Under a sample rack, two aluminium tubes full of magnets rotate at 300 rpm. Each end of each tube needs a fitting that joins it to a 3 mm shaft: a motor's at one end, a plain bearing pin at the other. One design should serve all four ends; with 400 instruments a year that makes 1,600.

Measure from the tube's end face. The tube is 12.7 mm outside and 10.3 mm inside, and the magnets begin 5 mm in. Outside, 9.5 mm of length is free before the motor's bracket, in a space 17 mm across; the motor's screw heads stand 2 mm out of the bracket into it. The motor's shaft reaches exactly to the tube's end face and has a flat 0.5 mm deep.

Torque is 0.04 N m, 0.1 N m at worst. The motor must come off without cutting the tube open. The fitting should not disturb the magnets' field.

One round part for four ends suits turning from bar, and 6061 aluminium leaves the field alone.

A spigot 10.2 mm across and 5 mm long goes into the tube as far as the magnets. It has 0.05 mm a side for glue and a small chamfer to lead it in. At the worst torque, 100 N mm, the glue sees about 0.13 N/mm², so a plain bonded joint is ample.

Outside, a 7 mm collar matches the tube's 12.7 mm diameter and leaves 2.5 mm to the bracket, but only 0.5 mm to the motor's screw heads, so the tube's end play must stay below that. A reamed 3 mm bore runs right through and takes either the motor's shaft or the bearing pin.

A single M3 set screw enters the collar halfway along. It bears on the shaft's flat and comes undone when the motor has to be changed. A 4 mm long screw stays below the collar's surface, so nothing sticks out while it turns.

CAD program (OpenSCAD, mm):

```openscad
// Stirrer hub.
// Glued in the bar's end; a set screw holds the motor's shaft or the journal

$fn = 96;

ROLLER_D = 12.7;
STIRRER_SHAFT = 3;
HUB_H = 7;
HUB_SPIGOT = [10.2, 5];  // diameter, length
SET_SCREW = 3;
CHAMFER = 0.4;
eps = 0.01;

module stirrer_hub() {
    r = ROLLER_D / 2;
    spigot = HUB_SPIGOT[0] / 2;
    foot = -HUB_SPIGOT[1];

    difference() {
        rotate_extrude()
            polygon([
                [0, foot], [spigot - CHAMFER, foot], [spigot, foot + CHAMFER],
                [spigot, 0], [r, 0], [r, HUB_H], [0, HUB_H]
            ]);

        // shaft bore
        translate([0, 0, foot - eps])
            cylinder(d = STIRRER_SHAFT, h = HUB_H - foot + 2 * eps);

        // set screw, from the bore out through one side
        translate([0, 0, HUB_H / 2])
            rotate([0, 90, 0])
                cylinder(d = SET_SCREW, h = r + eps);
    }
}

stirrer_hub();
```
